This upper half of a battery module's housing also closes the rear and forms half of the pull handle. Sizes in mm from the centre plane, the front and the module's underside.
- Outside 64.5 wide, 436 long, top at 40; the seam is 25.7 up, and 20 up at the handle.
- The lower half has a 0.9 lip inside the seam, 1.9 high, and 6 mm posts on the centre line, 10.6 high, at 101.5, 179.5, 257.5, 335.5 and 401. They take 2.9 screws from above.
- The board's top, 6 up, must be held down at the last post.
- Host pins: 4 mm, 24.5 each side, 27 up, up to 2.4 off line. Upside down they must be stopped.
- Host socket below the rear: 10 high.
- Grille threads M2.5, 11.5 back: on top at 8.35 and 25.05 each side, in the sides 32 up.
- The latch tongue leaves the right side, 4 to 11.6 back and up to 28.4 up; air leaves at the rear.
- Handle: centred 2 left, at most 25 forward, 75 N; a 2.2 screw ties its halves. Any plastic V-0.

PC-ABS V0 is moulded with the roof at 2.2 mm and slides for the side holes and the rear. Making the rear wall part of this half leaves the lower one open behind, and the wall simply comes down with the lid.

The wall stops 10.5 mm up, above the socket. It has 14 windows of 4.4 x 11.2 mm for the air. Beside them, funnels narrow from 9 to 4.3 mm. The wall stands over 1 mm inside the shell's end, so the cones start at its face: a 9 mm cone from the shell's end would be down to 7 mm there and catch a blunt pin only 1.5 mm off line, not the 2.4 mm asked. From the face they catch (9 - 4) / 2 = 2.5 mm; this is still to test with the host's pins. They leave 0.7 mm of wall to the nearest window at the face, and more further in. Its lower part is solid where the pins arrive if the module is upside down.

Five hollow wells reach down to the posts, so that short screws can close a 40 mm case. The last well continues round its post to 0.1 mm above the board and holds it down. The handle's half has a similar well for the screw that ties both halves into a closed frame.

The part in FreeCAD (millimetres):

```python
"""Upper shell."""

import FreeCAD as App
import Part
from FreeCAD import Vector
import math

WIDTH, HEIGHT = 64.5, 40
LENGTH = 436
DECK, INNER = 2.2, 60.1  # floor and roof; the room between the sides there
SEAM, LAP, LIP = 25.7, 2, 0.9
DRAFT, CORE_DRAFT = 1, 0.5
PLAY, CORNER_R, ROOT_R = 0.2, 0.7, 0.5
WIDE_PLAY = 0.3  # where the tolerances of several pieces add up
POST_D = 6
POST_TOP = 10.6
WELL_D = 6
WELL_WALL = 1.4
WELL_FLOOR = 2
NOSE = 1.5
NOSE_ANGLE = 30
MOUTH_H = 10.5
REAR_WALL, REAR_VENT, REAR_BAR, REAR_GRID, REAR_VENT_Z = 2.2, (4.4, 11.2), 1.3, (7, 2), 24.3
FUNNEL_X, FUNNEL_Z, FUNNEL_D, FUNNEL_DEPTH, PIN_BORE = 24.5, 27, 9.2, 2.8, 4.3  # for pins of 4, up to 2.4 off line; upside down they meet the wall
HANDLE_X, HANDLE_W, HANDLE_ROOT, HANDLE_BEVEL = -2, 7.6, 3.5, 3.3
REACH, BAR, BEVEL_DEPTH, WING_T, GUSSET = 22.5, 9.2, 2.2, 2.4, 3
NECK_RIB, NECK_END = 2.3, 2.4  # doubles each arm, and runs on into the shell
WING_X, WING_STEP, WING_H = -13.4, -8.9, 18.4
TIE = (HANDLE_X, -16.9)
TIE_WELL = 4.5
TIE_FLOOR = 2.5
SHEET = 0.8
GRILLE_Y = 3
SCREW_Y = 11.5
VENT_H = 5.3
WEB = 1.2
VENT_Z = 8.2
TOP_SCREWS = [(k - 1.5) * 16.7 for k in range(4)]
SIDE_SCREW_Z, SIDE_SEAT, SEAT_D = 8, 31.5, 5.4  # from the floor and from the roof, on a spot face
LATCH_Z = VENT_Z + 2 * VENT_H + 1.5 * WEB
TONGUE_H = 15.6
GLIDE = 0.2
BOLT_DEPTH = 7.6
BOLT_Y = GRILLE_Y + SHEET + GLIDE
FIRST_GAP, GROUP_PITCH = 23.5, 78
GAPS_Y = [FIRST_GAP + k * GROUP_PITCH for k in range(5)]
BOARD_Z = 4.4
BOARD_T = 1.6
BOARD_TOP = BOARD_Z + BOARD_T
POSTS = [(0, y) for y in (*GAPS_Y[1:], LENGTH - 35)]
M_CLEAR = 2.9
SMALL_CLEAR = 2.5
LARGE_CLEAR = 3.3


def lean(height, angle=CORE_DRAFT):
    return height * math.tan(math.radians(angle))


def polygon_face(points):
    return Part.Face(Part.makePolygon([*points, points[0]]))


def tapered_block(x, y, z, width, length, height, taper=CORE_DRAFT):
    """A block centred on x and y that narrows from z on, downward if the height is negative."""
    a, b = width / 2, length / 2
    inset = lean(abs(height), taper)
    block = Part.makeWedge(-a, 0, -b, inset - b, inset - a, a, abs(height), b, b - inset, a - inset)
    turn = 90 if height > 0 else -90
    block.Placement = App.Placement(Vector(x, y, z), App.Rotation(Vector(1, 0, 0), turn))
    return block


def long_floor_edges(shape):
    low = shape.BoundBox.ZMin + 0.1
    return [e for e in shape.Edges if e.BoundBox.YLength > LENGTH / 2 and e.CenterOfMass.z < low]


def room():
    """The inside of a shell half that lies on its deck."""
    low, high = INNER / 2, INNER / 2 + lean(2 * HEIGHT)
    profile = [(-low, 0), (low, 0), (high, 2 * HEIGHT), (-high, 2 * HEIGHT)]
    inside = polygon_face([Vector(x, -3 * REACH, DECK + z) for x, z in profile]).extrude(Vector(0, 2 * LENGTH, 0))
    return inside.makeFillet(ROOT_R, long_floor_edges(inside))


def bar_back():
    """The finger's side of the handle in y and z: the arm thickens toward the bar, which rises to mid-height."""
    y = BAR - REACH + lean(HEIGHT / 2 - DECK - GUSSET)
    return [(-HANDLE_ROOT, DECK), (-HANDLE_ROOT - lean(NECK_RIB, 5), DECK + NECK_RIB), (y, DECK + GUSSET), (BAR - REACH, HEIGHT / 2)]


def handle_half():
    """Arm, bar and wing, from the deck to mid-height."""
    mid, left = HEIGHT / 2, HANDLE_X - HANDLE_W / 2
    slope = lean(mid - HANDLE_BEVEL)
    width = tapered_block(HANDLE_X, 0, mid, HANDLE_W, 3 * REACH, -mid)
    profile = [(-REACH + BEVEL_DEPTH, 0), (1, 0), (1, DECK), *bar_back(), (-REACH, mid), (slope - REACH, HANDLE_BEVEL)]
    bar = (
        polygon_face([Vector(HANDLE_X - HANDLE_W, y, z) for y, z in profile])
        .extrude(Vector(2 * HANDLE_W, 0, 0))
        .common(width)
    )
    edge = mid - WING_H / 2
    profile = [(WING_X + lean(mid - edge), edge), (WING_STEP, edge), (HANDLE_X, edge - HANDLE_X + WING_STEP), (HANDLE_X, mid), (WING_X, mid)]
    outline = polygon_face([Vector(x, 0, z) for x, z in profile]).extrude(Vector(0, -2 * REACH, 0))
    profile = [(slope - REACH, HANDLE_BEVEL), (WING_T - REACH - slope, HANDLE_BEVEL), (WING_T - REACH, mid), (-REACH, mid)]
    wing = (
        polygon_face([Vector(WING_X, y, z) for y, z in profile])
        .extrude(Vector(left + 1 - WING_X, 0, 0))
        .common(outline)
    )
    handle = bar.fuse(wing).removeSplitter()
    front = min(handle.Faces, key=lambda f: f.CenterOfMass.y)
    return handle.makeChamfer(0.3, [e for e in front.Edges if e.CenterOfMass.z > HANDLE_BEVEL + 0.1])


def shell_half(rim):
    """What both halves share, lying on the deck and open upward to the rim."""
    side, bevel = WIDTH / 2, 0.8  # lead-in to the bay
    half = tapered_block(0, LENGTH / 2, rim, WIDTH, LENGTH, -rim, DRAFT)
    half = half.makeFillet(CORNER_R, long_floor_edges(half))
    inner, outer = side + bevel, side + 5 * bevel
    profile = [(inner - math.sqrt(2) * lean(rim, DRAFT), 0), (outer, 0), (outer, rim), (inner, rim)]
    for way in (-1, 1):
        corner = polygon_face([Vector(way * x, LENGTH - 2 * bevel, z) for x, z in profile])
        half = half.cut(corner.extrude(Vector(-way * 4 * bevel, 4 * bevel, 0)))

    # the same on floor and roof
    profile = [(LENGTH - NOSE / lean(1, NOSE_ANGLE), 0), (LENGTH, 0), (LENGTH, NOSE)]
    nose = polygon_face([Vector(-WIDTH, y, z) for y, z in profile]).extrude(Vector(2 * WIDTH, 0, 0))
    half = half.cut(nose).cut(room()).fuse(handle_half())

    neck = HANDLE_W / 2 - lean(HEIGHT / 2 - DECK)
    foot = HANDLE_W / 2 + HANDLE_ROOT
    bend = neck + HANDLE_ROOT
    sag = HANDLE_ROOT * (1 - math.sqrt(0.5))
    stem = Part.makePolygon([
        Vector(-neck, -HANDLE_ROOT, 0),
        Vector(-neck, -2 * HANDLE_ROOT, 0),
        Vector(neck, -2 * HANDLE_ROOT, 0),
        Vector(neck, -HANDLE_ROOT, 0),
    ])
    right_arc = Part.Arc(Vector(neck, -HANDLE_ROOT, 0), Vector(neck + sag, -sag, 0), Vector(bend, 0, 0)).toShape()
    base = Part.makePolygon([
        Vector(bend, 0, 0),
        Vector(foot, 0, 0),
        Vector(foot, 1, 0),
        Vector(-foot, 1, 0),
        Vector(-foot, 0, 0),
        Vector(-bend, 0, 0),
    ])
    left_arc = Part.Arc(Vector(-bend, 0, 0), Vector(-neck - sag, -sag, 0), Vector(-neck, -HANDLE_ROOT, 0)).toShape()
    root = Part.Face(Part.Wire([*stem.Edges, right_arc, *base.Edges, left_arc])).extrude(Vector(0, 0, DECK))
    root.translate(Vector(HANDLE_X, lean(rim, DRAFT), 0))
    rib_length = NECK_END + HANDLE_ROOT + 1
    rib = tapered_block(HANDLE_X, NECK_END - rib_length / 2, DECK, 2 * neck, rib_length, NECK_RIB, DRAFT)
    half = half.fuse(root).fuse(rib).removeSplitter()

    for way in (-1, 1):
        seat = Vector(way * SIDE_SEAT, SCREW_Y, SIDE_SCREW_Z)
        half = half.cut(Part.makeCylinder(SEAT_D / 2, 1, seat, Vector(way, 0, 0)))
        half = half.cut(Part.makeCylinder(M_CLEAR / 2, DECK, seat, Vector(-way, 0, 0)))
    return half


def tongue_notch():
    length = BOLT_DEPTH + 2 * (WIDE_PLAY + lean(SEAM - LATCH_Z))
    return Part.makeBox(
        10,
        length,
        LATCH_Z + TONGUE_H / 2 + WIDE_PLAY - SEAM,
        Vector(WIDTH / 2 - 5, BOLT_Y + BOLT_DEPTH / 2 - length / 2, SEAM),
    )


def rear_vents():
    vents = []
    width, height = REAR_VENT
    columns, rows = REAR_GRID
    for i in range(columns):
        for k in range(rows):
            x = (i - (columns - 1) / 2) * (width + REAR_BAR)
            z = REAR_VENT_Z + (k - (rows - 1) / 2) * (height + REAR_BAR)
            vent = Part.makeBox(
                width, 2 * REAR_WALL, height, Vector(x - width / 2, LENGTH - 2 * REAR_WALL, z - height / 2)
            )
            vents.append(vent.makeFillet(0.5, [e for e in vent.Edges if e.BoundBox.YLength > REAR_WALL]))
    return vents


def funnel(x):
    face_y = LENGTH - REAR_WALL / 2  # the rear wall's face
    inward = Vector(0, -1, 0)
    mouth = Part.makeCone(FUNNEL_D / 2, PIN_BORE / 2, FUNNEL_DEPTH, Vector(x, face_y, FUNNEL_Z), inward)
    bore = Part.makeCylinder(
        PIN_BORE / 2, 2 * REAR_WALL + 1 - FUNNEL_DEPTH, Vector(x, face_y - FUNNEL_DEPTH, FUNNEL_Z), inward
    )
    return mouth.fuse(bore)


ROOF = HEIGHT - DECK
shell = shell_half(HEIGHT - SEAM).mirror(Vector(0, 0, HEIGHT / 2), Vector(0, 0, 1))

# rebate of the lap seam
shell = shell.cut(Part.makeBox(WIDTH - 2 * LIP, LENGTH, LAP, Vector(LIP - WIDTH / 2, 0, SEAM)))

# rear wall
for wide, down_to in ((INNER + 1, SEAM + LAP), (INNER + PLAY, MOUTH_H)):
    shell = shell.fuse(tapered_block(0, LENGTH - REAR_WALL, ROOF, wide, REAR_WALL, down_to - ROOF))

for side in (-1, 1):
    shell = shell.fuse(
        tapered_block(
            side * FUNNEL_X,
            LENGTH - 1.5 * REAR_WALL,
            ROOF,
            PIN_BORE + 2 * WELL_WALL,
            REAR_WALL,
            FUNNEL_Z - PIN_BORE / 2 - WELL_WALL - ROOF,
        )
    )
shell = shell.cut(rear_vents()).cut(funnel(-FUNNEL_X)).cut(funnel(FUNNEL_X))

post_r = WELL_D / 2 + WELL_WALL
post_h = ROOF - POST_TOP
posts = [
    Part.makeCone(post_r, post_r + lean(post_h), post_h, Vector(x, y, POST_TOP))
    for x, y in POSTS[:-1]
]

# the last well goes on round its post and holds the board down
collar_h = POST_TOP - BOARD_TOP - 0.1
collar = Vector(*POSTS[-1], POST_TOP - collar_h)
posts.append(Part.makeCone(post_r - lean(collar_h), post_r + lean(post_h), post_h + collar_h, collar))

shell = shell.fuse(posts).removeSplitter()
post_roots = []
for e in shell.Edges:
    c = e.CenterOfMass
    if abs(c.x) < 1 and GAPS_Y[0] < c.y < LENGTH - 30 and abs(c.z - ROOF) < 0.1:
        post_roots.append(e)
shell = shell.makeFillet(ROOT_R, post_roots)
shell = shell.cut(Part.makeCone(POST_D / 2 + PLAY + lean(collar_h), POST_D / 2 + PLAY, collar_h, collar))

# the hollows that take the heads of the case and handle screws
for places, floor, d in ((POSTS, POST_TOP + WELL_FLOOR, WELL_D), ([TIE], HEIGHT / 2 + TIE_FLOOR, TIE_WELL)):
    depth = HEIGHT - floor
    for x, y in places:
        shell = shell.cut(Part.makeCone(d / 2, d / 2 + lean(depth), depth, Vector(x, y, floor)))

for places, d in ((POSTS, LARGE_CLEAR), ([TIE], SMALL_CLEAR), ([(x, SCREW_Y) for x in TOP_SCREWS], M_CLEAR)):
    for x, y in places:
        shell = shell.cut(Part.makeCylinder(d / 2, HEIGHT, Vector(x, y, 0)))

result = shell.cut(tongue_notch())
Part.show(result)
```
